This is the rear left upright of a machine guard. Heights are from the deck, on the post's axis. The deck is 24.5 thick and has one 9 mm hole there for an M8 x 45 screw from below. A 38 mm square top rail meets the front face with its axis at 1,009; an M8 button-head screw stands in the rail's end, and a 5 mm key has to reach it. A 6 mm pane in a rubber gasket for an 8 mm slot runs up the front face. A second pane, 5.4 kg and shared with another post, is held to the rear face by M5 screws at 60, 360, 660 and 960. The guard ends at 1,028. Indoor use; we build ten a year.

Two panes, a rail and a row of M5 screws all want slots, so a 38 mm T-slot profile in 6063 does most of the work as bought. It only needs sawing to 1,028, one cross hole and one thread.

The 8.2 slot at the front takes the gasketed pane. The rear slot takes nuts for the other pane at any height, so those screws need no drilling. The core's 6.8 bore is tapped M8 at the foot, 24 deep; the deck screw enters it by 20.5.

The rail's screw head sits inside the front slot, behind the lips. A 7 mm hole runs right through the post at 1,009, from rear to front, so the key can reach the head from behind.

The model, in build123d:

```python
"""Corner post."""

from build123d import *

RIGHT, BACK, UP = Vector(1, 0, 0), Vector(0, 1, 0), Vector(0, 0, 1)
DOWN = -UP
CUT = Mode.SUBTRACT
TAP_DRILL = {3: 2.5, 4: 3.3, 5: 4.2, 6: 5, 8: 6.8, 10: 8.5, 12: 10.2, 16: 14}


def facing(point, z_dir, x_dir=None):
    x_dir = x_dir or (BACK if abs(z_dir.X) > 0.5 else RIGHT)
    return Plane(origin=point, x_dir=x_dir, z_dir=z_dir).location


PROFILE, SLOT, SLOT_LIP, SLOT_ROOM, PROFILE_CORE, PROFILE_R = 38, 8.2, 3, 19, 15, 3
HALF = PROFILE / 2
GUARD_HEIGHT = 1028
TOP_RAIL_Z = GUARD_HEIGHT - HALF
KEY_HOLE = 7
FROM_BASE = (Align.CENTER, Align.CENTER, Align.MIN)


def rod(points, way, d, length, mode=Mode.ADD):
    with Locations(*[facing(point, way) for point in (points if isinstance(points, list) else [points])]):
        Cylinder(d / 2, length, align=FROM_BASE, mode=mode)


def hole(points, way, d, depth):
    rod(points, way, d, depth, CUT)


def sketch_of(plane, outline):
    """A sketch through corners (u, v) or (u, v, radius)."""
    with BuildSketch(plane) as sketch:
        corners = [corner[:2] for corner in outline]
        turning = sum(a[0] * b[1] - a[1] * b[0] for a, b in zip(corners, corners[1:] + corners[:1]))
        Polygon(*corners[::1 if turning > 0 else -1], align=None)
        for u, v, radius in (corner for corner in outline if len(corner) == 3 and corner[2]):
            fillet(sketch.vertices().sort_by_distance((u, v, 0))[0], radius)
    return sketch.sketch


def prism(plane, outline, length, mode=Mode.ADD):
    add(extrude(sketch_of(plane, outline), length, dir=plane.z_dir, mode=Mode.PRIVATE), mode=mode)


def profile_outline(size=PROFILE):
    """The T-slot section; any other size is the same shape to scale."""
    half_slot = [(SLOT / 2, HALF), (SLOT / 2, HALF - SLOT_LIP), (SLOT_ROOM / 2, HALF - SLOT_LIP),
                 (SLOT_ROOM / 2, HALF - SLOT_LIP - 3.5), (4.5, PROFILE_CORE / 2)]
    side = [(HALF, HALF, PROFILE_R)] + [(u, v, 0) for u, v in half_slot] + [(-u, v, 0) for u, v in half_slot[::-1]]
    outline = []
    for _ in range(4):
        outline += [tuple(value * size / PROFILE for value in corner) for corner in side]
        side = [(-v, u, r) for u, v, r in side]
    return outline


def profile(length, ends, size=PROFILE, d=8):
    """A length of T-slot profile along z: plain (ends = 0), or tapped at the foot or at both ends."""
    prism(Plane.XY, profile_outline(size), length)
    hole((0, 0, 0), UP, TAP_DRILL[d], length)
    for z, way in ((0, UP), (length, DOWN))[:ends]:
        hole((0, 0, z), way, d, 3 * d)


def cross_hole(z, way, d=KEY_HOLE):
    hole(UP * z - way * HALF, way, d, PROFILE)


with BuildPart() as part:
    profile(GUARD_HEIGHT, 1)
    cross_hole(TOP_RAIL_Z, BACK)

result = part.part
```
